- Job: a fixed post beside a car's wiper shaft. The follower link of the arm swings on it and steers the blade.
- Datum: the top face of a die-cast aluminium boss, 17 mm across at its foot, with a reamed 8 mm hole down its axis. The hole is 28.5 mm deep.
- The link runs on a 10 mm diameter, from 10.5 to 19.5 mm above the datum, over a 12 mm shoulder.
- A soft water tray, 1.5 mm thick, lies on the boss with an 11.6 mm hole round the post. The post has to keep it down.
- Load: 200 N sideways from the link, about 15 mm up.
- Spray, salt and car-wash chemicals.
- 200,000 a year.

A stepped round pin at this volume is a cold-heading job: 23MnB4 wire, headed in two blows, then zinc-plated against the salt.

The shank is 18 mm long and knurled to 8.06 mm, so it presses into the 8 mm hole and needs no thread or nut. Bending there is 200 x 15 = 3,000 N mm, or 58 MPa, which is light for this steel. The grip of the knurl in aluminium is to be tested.

Above the shank an 11 mm step, 1.5 mm high, stands on the boss inside the tray's hole. Over it a 14 mm collar reaches past the hole's edge and holds the tray down without squeezing it. Pressing the post in therefore fastens the tray as well.

A 10.6 mm groove is rolled between the collar and the 12 mm shoulder. The link's 10 mm journal has a rounded tip, so the link starts easily.

CAD program (CadQuery, mm):

```python
"""Follower post."""

import cadquery as cq

TRAY_WALL = 1.5
POST_SHANK = 8
POST_SHANK_L = 18
POST_SHANK_R = POST_SHANK / 2 + 0.03
POST_COLLAR = [(5.5, 0), (5.5, TRAY_WALL), (7, TRAY_WALL), (7, 3, 0.5)]  # it keeps the tray on
POST_GROOVE = [(5.3, 3), (5.3, 5.5), (6, 5.5)]
POST_TIP = [(6, 9, 1), (5, 10.5, 1), (5, 19.5, 1), (0, 19.5)]


def outline(corners):
    """The face through corners (x, y) or (x, y, radius)."""
    points = [c[:2] for c in corners]
    sketch = cq.Sketch().polygon([*points, points[0]])
    for x, y, radius in (c for c in corners if len(c) == 3):
        corner = cq.selectors.NearestToPointSelector((x, y, 0))
        sketch = sketch.reset().vertices(corner).fillet(radius)
    return sketch.reset()


profile = [(0, -POST_SHANK_L), (POST_SHANK_R, -POST_SHANK_L, 0.8), (POST_SHANK_R, 0), *POST_COLLAR, *POST_GROOVE, *POST_TIP]

result = (
    cq.Workplane("XZ")
    .placeSketch(outline(profile))
    .revolve(360, (0, 0, 0), (0, 1, 0))
)
```
